A belt idler turns on two 695 bearings (5 × 13 × 4 mm, inner ring 7.6 mm outside). This piece holds the lower bearing at its height above a sliding tensioner plate.

- Datum: the tensioner's face, on the idler's axis.
- The lower bearing's inner ring must sit at 9.5 mm. Its outer ring and shield must turn freely.
- An M5 screw passes through everything into the tensioner and clamps it with up to 4.5 kN.
- From 0 to 4 mm the piece passes a slot 11 mm wide, and slides along it when the belt is tensioned.
- Above that it stands inside the idler's 13 mm bore.
- Belt pull: up to 250 N sideways, at 14.5 mm.
- 900 a year.

It is a round sleeve with a step, so it is turned, drilled and parted off the bar in one go.

The foot is 10.5 mm in diameter and 8.5 mm high. That is as wide as the 11 mm slot allows with 0.25 mm each side, because a wide foot resists tipping. The belt's moment at the tensioner is 250 × 14.5 = 3,600 N mm. The foot starts to lift only at 4,500 × (10.5² + 5.1²)/(8 × 10.5) = 7,300 N mm, so it stays seated.

The last millimetre is turned down to 7.5 mm. It presses on the inner ring alone and keeps the foot off the turning outer ring and shield.

That land is the weak section: 4,500 N on 23.8 mm² is 189 MPa. 6061 would carry it with little left for bending, so I use 7075. The bore is 5.1 mm, close on the screw, to centre it.

The part in FreeCAD (millimetres):

```python
"""Idler spacer."""

import FreeCAD as App
import Part
from FreeCAD import Vector

BEARING_AT = (9.5, 15.5)
SPACER_D, SPACER_FOOT, SPACER_HOLE, RING_D = 10.5, 8.5, 5.1, 7.5  # a screw clamps spacer, rings and the bearings' inner rings to the tensioner


def rod(d, z0, z1):
    return Part.makeCylinder(d / 2, z1 - z0, Vector(0, 0, z0))


spacer = rod(SPACER_D, 0, SPACER_FOOT)
spacer = spacer.fuse(rod(RING_D, 0, BEARING_AT[0]))
spacer = spacer.cut(rod(SPACER_HOLE, 0, BEARING_AT[0])).removeSplitter()

result = spacer
Part.show(result)
```
